A suction cup and the ejector that feeds it need a sliding tube between them. From the tube's lower end upward, it runs in two dry plain bushes of 15 mm bore, at 15 to 30 mm and 93 to 108 mm, and must be free to rise 15 mm. A collar, 18 mm long and held by an M5 set screw at mid-length, rests on the upper bush's housing at 108 mm and sets how far the cup hangs out. The cup has an M8 nipple, 8 mm long, with a 4 mm bore. The ejector's M10 x 1 port, 10 mm deep, faces down at 165 mm, with a 5 mm lock nut under it. Vacuum is 0.75 bar, and the load is the parts' own weight and the pull of the 20 mm cup, at most 24 N. Halls may be damp. Plan for 300 a year.

Dry bushes and damp air ask for a smooth stainless surface. I turn the tube from thick-walled 304 and grind it to 14.95 mm.

The body is 158 mm long, so its shoulder stops 2 mm below the lock nut. Above it a 10 mm stub, 15 mm long, carries the M10 x 1 thread and enters the ejector by 8 mm. The bore is 6 mm: wider than the cup's 4 mm nipple, so the tube doesn't throttle the flow, and small enough to leave about 1.4 mm of wall under the stub's thread. The lower end is tapped M8 for 11 mm, which takes the whole nipple.

Tightening cup and nut needs a grip that doesn't mark the running surface. Two flats, 13 mm across and 10 mm long, sit just under the shoulder, above the collar, where no bush ever reaches. The collar's set screw can mark the tube too, at 117 mm, 9 mm above the upper bush. Smooth that mark before the tube is set lower or drawn out downward, or it will score the bush.

The model, in FreeCAD:

```python
"""Short tube."""

import FreeCAD as App
import Part
from FreeCAD import Vector

SIDES = (-1, 1)
LEAD_IN = 0.5
TRAY_DEPTH = 90
PLATE_T = 5
DECK_Z = TRAY_DEPTH + PLATE_T
RUN_PLAY = 0.05
TUBE_D = 15
TUBE_ABOVE = 87
TUBE_FLATS = 13
TUBE_FLAT_L = 10
TUBE_Z, TUBE_BORE, TUBE_STUB_D, TUBE_STUB_L, TUBE_TAP = 24, 6, 10, 15, 11


def section(outer, inner):
    """Half section of a round piece: its outside, then its inside, each as (diameter, z) upward."""
    points = [Vector(d / 2, 0, z) for d, z in outer + inner[::-1]]
    return Part.Face(Part.makePolygon(points + points[:1]))


def rod(d, z0, z1, c=LEAD_IN):
    """An outside diameter with both edges broken."""
    return [(d - 2 * c, z0), (d, z0 + c), (d, z1 - c), (d - 2 * c, z1)]


def tube_outline(seat):
    d, length = TUBE_D - RUN_PLAY, seat + TUBE_ABOVE - TUBE_Z
    top = length + TUBE_STUB_L
    return (rod(d, 0, length) + [(TUBE_STUB_D, length), (TUBE_STUB_D, top - 0.7), (TUBE_STUB_D - 1.4, top)],
            [(8, 0), (8, TUBE_TAP), (TUBE_BORE, TUBE_TAP), (TUBE_BORE, top)])


seat = DECK_Z

tube = section(*tube_outline(seat)).revolve(Vector(0, 0, 0), Vector(0, 0, 1), 360)
for s in SIDES:
    corner = Vector(-TUBE_D / 2,
                    s * (TUBE_FLATS + TUBE_D) / 2 - TUBE_D / 2,
                    seat + TUBE_ABOVE - TUBE_Z - 1 - TUBE_FLAT_L)
    tube = tube.cut(Part.makeBox(TUBE_D, TUBE_D, TUBE_FLAT_L, corner))

result = tube
Part.show(result)
```
